Between the hot end of a pipe welder and its control box we want a heat barrier. Two steel flanges, each 15 mm wide and 75 mm high with a 13 mm gap between them, press it against the front of the box, which is 44 mm wide. The plate they carry runs at 260 °C, at times 300 °C.

Datum is the centre of the joint, z up. Four M4 screws pass at 16 mm to each side and 30 mm above and below. On the centreline these also pass: heater leads, up to 5 mm as a bundle, at z −13 and +13; a 4 mm sensor bulb at −5.5; a 6 mm fuse at +4.5. The box has a steel-edged window behind them, 11 × 37 mm, and the leads must not touch its edges. The clamping must not slacken with heat. 50,000 a year.

Heat with steady clamping rules out rubber and common plastics, which would soften and let the screws go slack. Mica sheet stands the temperature, insulates electrically as well, and is cut flat in one stroke of a steel-rule die. I take it 2 mm thick.

The outline is 43 × 75 mm, to back both flanges over their full width, with 4 mm corner radii. The screw holes are 4.5 mm.

Instead of one slot I give each passage its own round hole: 6 mm for the lead bundles, 5 mm for the bulb and 7 mm for the fuse. All lie well inside the box's window, so the mica's edge guides the leads and the steel never touches them. Bulb and fuse have 1 mm of play, enough to be threaded through from behind. The narrowest web between two holes is 2 mm, which the brittle sheet needs to survive cutting.

CAD program (OpenSCAD, mm):

```openscad
// Pad, drawn flat about the joint's centre: x here is the joint's y (across), y here is its z (up). The face at z = 0 lies against the box.

$fn = 96;

SIDES = [-1, 1];
M4_CLEAR = 4.5;
PAD_L = 75;
PAD_W = 43;
PAD_T = 2;
PAD_R = 4;
PAD_PORT = 6;
FLANGE_SCREW_Y = 16;
FLANGE_SCREW_Z = 30;
ELEMENT_Z = 13;
BULB_D = 4;
BULB_Z = -5.5;
FUSE_D = 6;
FUSE_Z = 4.5;
FLANGE_SCREWS = [for (a = SIDES, b = SIDES) [a * FLANGE_SCREW_Y, b * FLANGE_SCREW_Z]];  // y, z
PORTS = [[-ELEMENT_Z, PAD_PORT], [BULB_Z, BULB_D + 1], [FUSE_Z, FUSE_D + 1], [ELEMENT_Z, PAD_PORT]];  // z, diameter; bulb and fuse pass through theirs

module pad() {
    linear_extrude(PAD_T)
        difference() {
            offset(r = PAD_R)
                square([PAD_W - 2 * PAD_R, PAD_L - 2 * PAD_R], center = true);
            for (p = FLANGE_SCREWS)
                translate(p)
                    circle(d = M4_CLEAR);
            for (p = PORTS)  // they keep the leads off the edges of the shell's window
                translate([0, p[0]])
                    circle(d = p[1]);
        }
}

pad();
```
